Design the rear half of a toy robot's head and neck. Coordinates: x from the centre plane, y to the back, z up from the floor.

It meets the face on the plane y = −4.7. There the head is 14.4 mm wide at z = 96.8, 24.8 mm at z = 112.3, and rounded to a top at 119.6. The face has two bosses at x ±6, z 111.5. They are 4 mm across, stand 0.7 mm past that plane and have 1.6 mm holes.

The neck goes down to z = 89.3 through a hole in the chest, 13.5 mm wide at the joint plane and reaching back to y = 2.5. From each side a chest rib 1.44 mm thick, centred on the joint plane, reaches in to x = 5 between z = 90.8 and 93.2. It has to hold the head.

Lamp leads run from z = 110 down through the neck. A backpack starts at y = 6.3, and above z = 103 at y = 9.6. Children will lift the robot, 1.4 N, by its head. 200,000 a year are needed.

Lifting by the head decides the neck. Each side has a slot, half in this piece and half in the face, that takes the chest's rib. The 1.4 N then goes into two ribs and not into a glued joint.

The piece is a hollow ABS shell with 1.3 mm walls, injection moulded and parted on the joint plane, so everything inside points toward the face. The neck is open at its end for the leads. The nape stays inside y = 6, clear of the backpack.

Two tubes, 6.5 mm across, take 2 mm tapping screws from behind, with the heads sunk in 4.3 mm wells. Each tube ends in a 4.15 mm recess, 0.7 mm deep, that slips over the face's 4 mm boss. This lines up the halves without separate pegs.

The model, in CadQuery:

```python
"""Head back."""

import math
import cadquery as cq

WALL = 1.3
RIB = 1.1
DRAFT = 0.8  # degrees
PIN_DRAFT = 0.6  # degrees, on bosses and in wells
CLEAR_D = 2.2
WELL_D = 4.3
BOSS_D = 4.2
TUBE_D = WELL_D + 2 * RIB
SEAM_Y, HEAD_TOP, HEAD_AXIS = -4.7, 119.6, 102.5
DOME = [(1.5, 117.8), (6.1, 114.6)]  # (y, z) on the helmet's ridge
FACE = {96.8: 7.2, 98.7: 9, 103.2: 10.1, 106.3: 10.9, 110.6: 12.3, 112.3: 12.4, 121: 9.5}  # half the width at the seam
NAPE = {96.8: 1.2, 98.7: 2.4, 103.2: 4.6, 106.3: 5.3, 110.6: 5.9, 112.3: 5.8, 121: 3.5}  # y of the back of the head
NECK_BACK = [(6.6, SEAM_Y), (6.4, -1, 2), (3.5, 1.2, 2)]
NECK_Z, NECK_KEY = 89.3, (90.6, 93.2)
HEAD_SCREW = (6, 111.5)


def outline(points, inset=0):
    """A closed line through corners (u, v, radius), counterclockwise, drawn inset from them."""
    spots = [cq.Vector(p[0], p[1]) for p in points]
    bends = []
    for k, p in enumerate(spots):
        a, b = (p - spots[k - 1]).normalized(), (spots[(k + 1) % len(spots)] - p).normalized()
        q = p + cq.Vector(-a.y - b.y, a.x + b.x) * (inset / (1 + a.dot(b)))
        if len(points[k]) > 2:
            r = points[k][2] - inset
            half = math.acos(min(a.dot(b), 1)) / 2
            bends.append([q - a * (r * math.tan(half)), q + (b - a).normalized() * (r / math.cos(half) - r), q + b * (r * math.tan(half))])
        else:
            bends.append([q])
    edges = []
    for corner, following in zip(bends, bends[1:] + bends[:1]):
        if len(corner) > 1:
            edges.append(cq.Edge.makeThreePointArc(*corner))
        edges.append(cq.Edge.makeLine(corner[-1], following[0]))
    return cq.Wire.assembleEdges(edges)


def both(points):
    """A half outline and its mirror image about u = 0."""
    return [*points, *((-p[0], *p[1:]) for p in points[::-1])]


def rise(length, angle=DRAFT):
    return abs(length) * math.tan(math.radians(angle))


def block(x0, x1, y0, y1, z0, z1):
    return cq.Workplane(origin=(x0, y0, z0)).box(x1 - x0, y1 - y0, z1 - z0, centered=False)


def post(at, d, start, end, tip=None):
    """A round boss or well along y, d across at its end and wider by the draft at its start; or a cone from d to tip."""
    wide, narrow = (d + 2 * rise(end - start, PIN_DRAFT), d) if tip is None else (d, tip)
    return cq.Solid.makeCone(wide / 2, narrow / 2, abs(end - start), cq.Vector(at[0], start, at[1]), cq.Vector(0, end - start, 0))


def head_level(z):
    """The chin and the end of the neck rise from the seam by the draft."""
    slope = rise(1) if z < 98.5 else 0
    return cq.Location(cq.Plane((0, SEAM_Y, z), (1, 0, 0), (0, -slope, 1))) * cq.Location((0, -SEAM_Y, 0))


def face_rows(wall=0):
    """Plans of the back half of the head, which reach past the seam."""
    rows, past = [], -2.3
    for z, wide in FACE.items():
        beside = (wide - 0.3, SEAM_Y + 0.55 * (NAPE[z] - SEAM_Y), 3.5)
        half = [(wide + (wide - beside[0]) * abs(past / (beside[1] - SEAM_Y)), SEAM_Y + past), beside, (0.55 * wide, NAPE[z], 3.5)]
        low = z == min(FACE)
        rows.append((z + (wall if low else 0.55 * wall if z < 100 else 0), both(half), 0.6 * wall if low else wall))
    return rows


def skull(wall=0):
    """The back half of the head: facets below, a dome above."""
    arc = [(HEAD_TOP - HEAD_AXIS, SEAM_Y - 0.3), *((z - HEAD_AXIS, y) for y, z in DOME)]
    arc = [(u - wall * k, v - wall * m) for (u, v), k, m in zip(arc, (1, 0.85, 0.6), (0, 0.55, 0.8))]
    far, near = arc[2][1] + 2, SEAM_Y - 3
    dome = (
        cq.Workplane(cq.Plane((0, 0, HEAD_AXIS), (0, 0, -1), (1, 0, 0)))
        .moveTo(*arc[0])
        .threePointArc(arc[1], arc[2])
        .lineTo(arc[2][0] - 3, far)
        .lineTo(0, far)
        .lineTo(0, near)
        .lineTo(arc[0][0], near)
        .close()
        .revolve(360, (0, 0, 0), (0, 1, 0))
    )
    facets = cq.Solid.makeLoft([outline(points, inset).moved(head_level(z)) for z, points, inset in face_rows(wall)], True)
    half = cq.Workplane(obj=facets).cut(block(-20, 20, -25, 15, 111.2 - 0.3 * wall, 125).cut(dome))
    if wall:
        return half
    half = half.intersect(block(-20, 20, SEAM_Y, 15, 80, 125))
    return half.faces("%REVOLUTION").edges().filter(lambda e: abs(e.Center().y - SEAM_Y) > 0.05).fillet(3)


def neck(points, wall=0, through=0.5):
    """The back half of the neck; its room reaches past the seam and through its end."""
    past = -2.3 if wall else 0
    (wide, _), (x, y, _) = points[:2]
    plan = both([(wide + (wide - x) * abs(past / (y - SEAM_Y)), SEAM_Y + past), *points[1:]])
    start, end = NECK_Z - 1, min(FACE) + 0.5 + 2 * wall
    wire = outline(plan, wall).moved(cq.Location((0, 0, start)))
    column = cq.Solid.extrudeLinear(wire, [], cq.Vector(0, 0, end - start))
    level = head_level(NECK_Z - (through if wall else 0))
    above = cq.Workplane(cq.Plane(level)).box(60, 60, 60, centered=(True, True, False))
    return cq.Workplane(obj=column).intersect(above)


def make_head_back():
    screws = [(way * HEAD_SCREW[0], HEAD_SCREW[1]) for way in (1, -1)]
    back = skull().union(neck(NECK_BACK))
    back = back.cut(skull(WALL)).cut(neck(NECK_BACK, WALL))

    within = skull(0.3).union(block(-9.5, 9.5, -8, -2, 107, 115))
    for at in screws:
        back = back.union(cq.Workplane(obj=post(at, TUBE_D, 6, SEAM_Y + 0.1)).intersect(within))

    back = back.cut(block(-8, 8, SEAM_Y - 1, SEAM_Y + 0.85, NECK_KEY[0] + 0.05, NECK_KEY[1] + 0.1))
    socket, lead = BOSS_D - 0.05, 0.45
    for at in screws:
        back = back.cut(cq.Workplane(obj=post(at, WELL_D, 8, SEAM_Y + 2)))
        back = back.cut(cq.Workplane(obj=post(at, socket + 2 * lead, SEAM_Y, SEAM_Y + lead, socket)))
    seam = cq.Workplane("XZ", origin=(0, SEAM_Y, 0)).pushPoints(screws)
    return back.cut(seam.circle(socket / 2).extrude(-0.7)).cut(seam.circle(CLEAR_D / 2).extrude(-3))


result = make_head_back()
```
